- Two lip seals keep SF6 in a breaker pole where its drive shaft comes out. This ring stops them from being pushed out, and stops the shaft from sliding inward. Depths are from the outer face of the aluminium shaft flange.
- Flange bore: 33 mm down to 10.5 mm deep, then a cone to the seals' 32 mm seat. The outer seal ends 11 mm deep.
- Shaft: its 21 mm spline has to pass through the ring during assembly. A circlip on the spline, 28.4 mm across its lugs, has its inner face 1.8 mm deep and turns with the shaft by 105 degrees.
- Nothing may stand above the flange's face, where the truck frame lies.
- Load: 0.34 kN outward if both seals let go, from 0.8 MPa on the 424 mm² between shaft and seat.
- It sits in outside air. 3,000 a year.

The ring is both a lid for the seals and a bearing face for the circlip. I turn it from brass bar, which cuts cleanly and lets the steel clip slide on it, and face both sides.

It is pressed into the 33 mm bore with 0.06 mm of interference, so it needs no thread or screws. A short taper from 32.7 mm starts it straight. The grip is about 6 mm long; whether it holds the 0.34 kN is to be checked by pressing one out.

Its inner face lies 10.5 mm deep, 0.5 mm from the outer seal, so it keeps the seals in without squeezing them. Its outer face lies 2 mm deep. That leaves the circlip 0.2 mm of play and keeps it below the frame.

The bore of 21.4 mm clears the spline by 0.2 mm all round. A wider one would take away the face that the circlip bears on. Above the press fit the ring steps down to 30 mm.

CAD program (FreeCAD, mm):

```python
"""Gland ring. Z runs outward along the shaft; the flange's outer face lies at z = 78."""

import FreeCAD as App
import Part
from FreeCAD import Vector

CASE_X = 73
GLAND_Z, GLAND_TOP = 67.5, 76
FLANGE_BORE = 33
GLAND_OUT = [(FLANGE_BORE - 0.3, GLAND_Z), (FLANGE_BORE + 0.06, GLAND_Z + 0.6), (FLANGE_BORE + 0.06, CASE_X + 1), (30, CASE_X + 1), (30, GLAND_TOP - 0.5), (29, GLAND_TOP)]
GLAND_IN = [(21.4, GLAND_Z), (21.4, GLAND_TOP)]


def section(outside, inside):
    """Half section of a turned piece."""
    points = [Vector(d / 2, 0, z) for d, z in outside + inside[::-1]]
    return Part.Face(Part.makePolygon(points + points[:1]))


piece = section(GLAND_OUT, GLAND_IN).revolve(Vector(0, 0, 0), Vector(0, 0, 1), 360)

result = piece
Part.show(result)
```
